A submerged motor holds 0.65 litre of mineral oil, which swells as it warms. Design the flexible wall between this oil, above, and cold well water, below. It must give way by 8% of the oil's volume, 52 ml, and seal at its edge without a separate gasket.

Take the upper face of the bottom cover's flange as zero. The flange is 73.6 mm across. From it a cup rises 13 mm, 66 mm outside, with a 2 mm radius at its root. The surrounding shell has a 78 mm bore. An inward bead starts about 7 mm up, slopes in at 45 degrees and is narrowest, 72.5 mm, at 10.4 mm. Cover and bead squeeze your edge between them. The part goes in from below through a 74 mm opening. Live capacitor tags begin 47 mm up. Pressure is nearly equal on both sides. We build 20,000 motors a year.

Oil on one face and water on the other point to nitrile rubber. The shape is a deep cup with a thick rim, compression moulded and parted at the rim's end face.

The rim is its own gasket. It is 78.6 mm across in a 78 mm bore, and its shoulder follows the bead's slope. At the bead's narrowest point it measures 73.4 mm against 72.5 mm, so the rubber is squeezed there too. A bevel at the inner corner clears the cover's root radius.

The cup's floor is 1.5 mm thick and its wall 1.6 mm, so they fold under a small pressure difference. The floor's underside lies 32.5 mm up, 19.5 mm above the cover. With a mean radius of 31.3 mm that gives π × 31.3² × 19.5 = 60 ml, or 59 ml after the 5 mm corner radius, against the 52 ml needed. The top at 34 mm leaves 13 mm below the capacitor's tags for when the oil shrinks.

CAD program (OpenSCAD, mm):

```openscad
// Diaphragm. A cup whose thick rim is squeezed between the cover and the shell's lower bead.

$fn = 192;

SHELL_R = 40;
SHELL_T = 1;
SHELL_BORE_R = SHELL_R - SHELL_T;
COVER_R = 33;
DIAPHRAGM_H = 34;
DIAPHRAGM_T = 1.5;

r = COVER_R - 0.7;
t = DIAPHRAGM_T;
h = DIAPHRAGM_H;
wall = SHELL_BORE_R + 0.3;
bend_r = 5;

function unit(v) = v / norm(v);

// Arc of the given radius that rounds corner c between its neighbours a and b
function fillet(a, c, b, radius, steps = 24) =
    let (
        u = unit(a - c),
        v = unit(b - c),
        half_angle = acos(u * v) / 2,
        centre = c + unit(u + v) * radius / sin(half_angle),
        start = c + u * radius / tan(half_angle) - centre,
        from = atan2(start[1], start[0]),
        sweep = -sign(cross(u, v)) * (180 - 2 * half_angle)
    )
    [for (i = [0 : steps])
        let (angle = from + sweep * i / steps)
        centre + radius * [cos(angle), sin(angle)]];

module half() {
    polygon(concat(
        [[0, h - t]],
        fillet([0, h - t], [r - 2, h - t], [r, 13], bend_r),
        [[r, 13], [r, 2.5], [r + 2.5, 0], [wall, 0], [wall, 7], [wall - 2.6, 9.5],
         [wall - 2.6, 11.5], [r + t, 14]],
        fillet([r + t, 14], [r - 2 + t, h], [0, h], bend_r),
        [[0, h]]
    ));
}

module diaphragm() {
    rotate_extrude() half();
}

diaphragm();
```
